Two wheel units of an indoor robot slide up and down on separate upright guides, and this part must make them move as one. It lies under two flat clamp caps, 40 mm wide and 46 mm long, centred 126.5 mm to either side of the robot's middle; four M6 screws pass up through each, at ±11 mm across and ±15 mm along. A sideways push on the robot shifts 120 N from one wheel to the other, and the units should stay level within 1 mm. A 7 mm motor lead leaves each axle end 112 mm out and 14.5 mm above the cap's lower face, slants down and inward along the axle line, and runs on 9.5 mm below that face before turning forward. Below the face there is 20 mm of room, screw heads included. Yearly need: 200.

Stiffness decides this part. Its ends are held square by the guides, so 120 N bends the free 213 mm into an S. With a 32 x 10 mm aluminium bar the ends differ by 120 x 213³/(12 x 69,000 x 2,667) = 0.5 mm. A 5 mm bar would give eight times that, about 4 mm. The stress where the bar meets its ends is only 120 x 88/533 = 20 MPa.

Thickness and the 6 mm screw heads together take 16 of the 20 mm below the caps.

A straight bar would lie in the leads' way. I crank it to the rear: between the ends it runs from 8 to 40 mm behind the axle line, so a lead on that line keeps 4.5 mm of air. The ends widen to 50 mm pads that cover the caps, with 6.6 mm holes for the clamp screws.

It is flat, so it is laser-cut from 6061-T6 plate, drilled and tumbled.

The part in build123d (millimetres):

```python
"""Axle beam. It ties both axle blocks into one axle, which rises and falls but can't tilt, so the tyres bear a side push on their whole track. It is cranked behind the motors' leads."""

from build123d import *

def pair(x, y):
    return [(x, y), (-x, y)]


def grid(x, y, wide, long):
    return [(x + i * wide / 2, y + j * long / 2) for j in (-1, 1) for i in (1, -1)]


CLEARANCE = {2.2: 2.6, 3: 3.4, 4: 4.5, 5: 5.5, 6: 6.6, 8: 9}
AXLE_SHOULDER = 146.5
BLOCK_W = 40
CLAMP_HOLES, GUIDE_X = grid(0, 0, 22, 30), AXLE_SHOULDER - BLOCK_W / 2
BEAM_T = 10
BEAM_PAD = 50
BEAM_FRONT = 8
BEAM_REAR = 40
BEAM_CRANK_X = 88


def mirrored(half):
    """An outline from its half on +x."""
    return half + [(-x, y) for x, y in reversed(half)]


GUIDES = pair(GUIDE_X, 0)
CLAMP_SCREWS = [(x + dx, y + dy) for x, y in GUIDES for dx, dy in CLAMP_HOLES]

end, inner = AXLE_SHOULDER, AXLE_SHOULDER - BLOCK_W
with BuildPart() as beam:
    with BuildSketch() as outline:
        Polygon(*mirrored([(BEAM_CRANK_X, BEAM_FRONT), (inner, -BEAM_PAD / 2), (end, -BEAM_PAD / 2), (end, BEAM_PAD / 2), (inner + 8, BEAM_PAD / 2), (BEAM_CRANK_X, BEAM_REAR)]), align=None)
        fillet(outline.vertices(), 5)
        with Locations(CLAMP_SCREWS):
            Circle(CLEARANCE[6] / 2, mode=Mode.SUBTRACT)
    extrude(amount=-BEAM_T)

result = beam.part
```
